A welding positioner's lifting carriage runs inside a hollow column 2,010 mm tall, and this part is one of the column's two equal sides; 160 are needed a year. Measured from the carriage's mid-plane and the lifting screw's axis, a 40 mm square guide bar is welded to the side's inner face with its own inner face at 44 mm, the carriage reaches 92 mm forward and 94 mm back with 20 mm for cables behind it, its 74 mm wide neck passes out through the front, and an 80 mm wide strip, 6 mm thick, closes the back. The pair carries a forward moment of 2.2 kN m in a dusty welding shop, takes a cable hook by two M6 screws 60 mm apart, 1,149 mm above the foot, and must let a key and 13 mm screw heads through at 1,072 mm, to pairs of screws 32 mm apart vertically, 37 mm ahead of and behind the axis.

The guide bar has to be welded inside, so each side is an open channel that joins its twin later. I laser-cut it from 6 mm S235 and fold it twice, with 8 mm inside radii.

The bar's outer face lies at 84 mm, which puts my outer face at 90. Behind the carriage, 94 + 20 + 6 makes 120 mm, and I make the front the same, so the web is 240 mm deep. The 50 mm flanges leave 80 mm between the two sides: the back strip fits there, and the neck passes the front with 3 mm each side.

One channel's section modulus, with its rounded bends, is about 111,000 mm³. Half the moment gives 1.1 × 10⁶ / 111,000 = 10 MPa, so the depth is there for room and stiffness.

Two upright slots, 16 × 48 mm, let the screw heads through: 32 mm of spacing plus the slot's width. The hook's M6 threads are tapped straight into the wall.

The model, in CadQuery:

```python
"""Column side. A channel standing on z = 0, its web's outer face on y = 0.

The lifting screw's axis lies at x = 0, y = 90, and the carriage's mid-plane on y = 90.
"""

import cadquery as cq

COLUMN_D, COLUMN_W, COLUMN_H = 240, 180, 2010
WALL, WALL_R = 6, 8  # bent plate; inside radius
SLOT_W = 80
SOLE_T = 8  # the foot's height above the floor, from which HOOK_BOLT_Z and ACCESS_Z count
BACK_X = COLUMN_D / 2
HOOK_BOLT_X, HOOK_BOLT_Z = 30, 1157
ACCESS_W, ACCESS_H, ACCESS_Z = 16, 48, 1080  # slots behind the cable hook, through which a key reaches the pairs of screws inside
PAD_BOLTS = (37, 16)


def both(v):
    return (-v, v)


lip = (COLUMN_W - SLOT_W) / 2
inner_x = BACK_X - WALL

result = (
    cq.Workplane("XY")
    .polyline([
        (-BACK_X, lip), (-BACK_X, 0), (BACK_X, 0), (BACK_X, lip),
        (inner_x, lip), (inner_x, WALL), (-inner_x, WALL), (-inner_x, lip),
    ])
    .close()
    .extrude(COLUMN_H)
    # bends: inside, then outside
    .edges("|Z").edges(">>Y[1]").fillet(WALL_R)
    .edges("|Z").edges("<Y").fillet(WALL_R + WALL)
    # access slots and hook threads, through the web
    .copyWorkplane(cq.Workplane("XZ"))
    .pushPoints([(x, ACCESS_Z - SOLE_T) for x in both(PAD_BOLTS[0])])
    .slot2D(ACCESS_H, ACCESS_W, 90)
    .cutBlind(-WALL)
    .copyWorkplane(cq.Workplane("XZ"))
    .pushPoints([(x, HOOK_BOLT_Z - SOLE_T) for x in both(HOOK_BOLT_X)])
    .circle(6 / 2)
    .cutBlind(-WALL)
)
```
